Each outer wing of an unmanned aircraft has a tubular spar, 70 mm across, that slides by hand into a centre tube with a drawn bore of 73 mm and must come out again for shipping. Two of these pieces a side guide it inside that tube, with their middles 90 and 596 mm from the aircraft's centreline; the outer one lies flush with the tube's end at 616 mm. At 2.5 g the outer one carries 10.9 kN and the inner one 7.9 kN, both across the axis. The yearly need is 48.

A drawn bore is neither round nor straight enough to guide a spar, so short turned rings do the fitting and the long tube stays as it comes. They are turned and bored from 6061-T6 bar.

The outside is 0.2 mm less than the tube's bore, which leaves 0.1 mm all round for epoxy. That film lets both rings of a side be lined up on a mandrel while they set. For a bore of a true 73 mm that makes 72.8 mm. But drawn tube of this size can be a few tenths under, and then a ring of 72.8 mm won't go in. So each tube's bore is gauged as far in as the inner ring goes, before its rings are turned. Its narrowest place goes into the program as TUBE_BORE, where the nominal 73 mm stands, and the rings stay with their tube. The bore is 70.3 mm: 0.3 mm of play lets two people slide a long wing home in the cold. Spar and ring are both bare aluminium, which can gall and seize when dry, so the spar is wiped clean and greased each time it goes in. That belongs in the rigging instructions.

Each ring is 40 mm long. Less a 2 mm lead-in at each end, 36 mm bears, and the pressure is 10,900 / (70 x 36) = 4.3 MPa, which is low for aluminium. The lead-ins open by 1.2 mm in diameter, which takes in a square spar end up to 0.75 mm off centre. On its way to the inner ring the end can lie 1.5 mm off, on the tube's wall, and catch on the ring's face. A chamfer of 1 mm on the spar's end is therefore asked of the spar's designer; with it the end finds its way in from 1.75 mm off. With a lead-in at both ends, the ring can be fitted either way round. The wall is only 1.25 mm, or 1.1 mm in a tube that is 0.3 mm under, but the tube backs it all round.

The part in build123d (millimetres):

```python
"""Spar bush."""

from build123d import *

BOND = 0.1
SPAR_D = 70
CENTRE_D = 80
CENTRE_WALL = 3.5
PLUG_IN_PLAY = 0.3
TUBE_BORE = CENTRE_D - 2 * CENTRE_WALL  # nominal; for each tube, put in its narrowest place as gauged
SPAR_BUSH = (SPAR_D + PLUG_IN_PLAY, TUBE_BORE - 2 * BOND, 40)
ADD = Mode.ADD


def polygon(points, radius=0):
    face = Face(Wire.make_polygon([Vector(*p) for p in points]))
    return face.fillet_2d(radius, face.vertices()) if radius else face


def turned(profile, mode=ADD):
    """Revolves a list of (diameter, z) about z."""
    revolve(Plane.XZ * polygon([(d / 2, z) for d, z in profile]), Axis.Z, mode=mode)


def bush_bore(bore, length):
    """A bore with a lead-in at each end."""
    return [(bore + 1.2, 0), (bore, 2), (bore, length - 2), (bore + 1.2, length)]


def make_socket_bush(bore, outside, length):  # the wing slides in these, greased, not in the tubes' drawn bores
    with BuildPart() as bush:
        turned([(outside, length), (outside, 0), *bush_bore(bore, length)])
    return bush.part


result = make_socket_bush(*SPAR_BUSH)
```
